Under the frame of a felling head hangs a saw box. Its 8 mm deck lies 72 mm below the frame's 10 mm bottom plate, and a sheet-metal oil tank already joins the two at one side. The motor side needs a second connection, so that the box can't twist when the head is set down hard or dragged over a stump. Measured along the box from the motor's round guard, the frame's plate begins about 50 mm further on. A 40 mm hole for an arm's hinge pin goes through that plate. Its centre is 95 mm from the guard, and 21.2 mm from the connection's middle plane, toward the box's back. The pin is put in from above after welding, and ends flush with the plate's underside. Assume that the head and a tree, 7 kN together, come down on this connection alone, or pull along it. One per head, 100 a year, out in the wet.

The gap is constant and both neighbours are steel plates, so an upright plate welded top and bottom is enough. It is a rectangle of S355, laser-cut, 72 mm high, 150 mm long and 6 mm thick, with a notch in its upper edge beside the hinge pin's hole.

It starts at the motor's guard, so about 95 mm of it stands under the frame. The notch takes 40 mm of that, and about 55 mm of edge is welded to the frame. Set down with 7 kN, it carries 7,000 / (55 × 6) = 21 MPa in compression. Being only twelve times as high as it is thick, it won't buckle at that load. The same force along the plate gives 21 MPa in shear. With a lever of 72 mm from deck to frame it also bends the plate in its own plane. The lengths of about 20 and 35 mm beside the notch have a section modulus of 7,050 mm³ together, which makes 7,000 × 72 / 7,050 = 71 MPa. S355 yields at 355 MPa.

Strength therefore doesn't set the length. The 150 mm gives a long weld on the deck and makes the plate stiff in its own plane. Together with the tank at the other side, it keeps the deck from turning under the frame.

A thickness of 6 mm suits fillet welds to plates of 8 and 10 mm. The straight edges need no bevels, and water runs off both sides.

A straight upper edge would cover 1.8 mm of the hinge pin's hole, and the weld beside it would run into the hole and stop the pin. The upper edge therefore has a notch 40 mm long and 10 mm deep, from 75 to 115 mm from the motor's end, with no weld in it. Its inner corners are rounded to 5 mm.

The part in CadQuery (millimetres):

```python
"""Saw stay, drawn lying flat: x runs along the box from the motor's guard, y is up, z is the thickness."""

import cadquery as cq

TILT_Z = 302
SHELL_BOTTOM = -54
DECK_Z = 168
DECK_T = 8
WALL_T = 6
DECK_TOP = DECK_Z + DECK_T
TANK_H = TILT_Z + SHELL_BOTTOM - DECK_TOP
NOTCH, NOTCH_H, NOTCH_R = (75, 115), 10, 5  # clears the hinge pin's hole; no weld in it


piece = (
    cq.Workplane("XY")
    .lineTo(150, 0)
    .lineTo(150, TANK_H)
    .lineTo(NOTCH[1], TANK_H)
    .lineTo(NOTCH[1], TANK_H - NOTCH_H + NOTCH_R)
    .tangentArcPoint((-NOTCH_R, -NOTCH_R), relative=True)
    .lineTo(NOTCH[0] + NOTCH_R, TANK_H - NOTCH_H)
    .tangentArcPoint((-NOTCH_R, NOTCH_R), relative=True)
    .lineTo(NOTCH[0], TANK_H)
    .lineTo(0, TANK_H)
    .close()
    .extrude(WALL_T)
)

result = piece
```
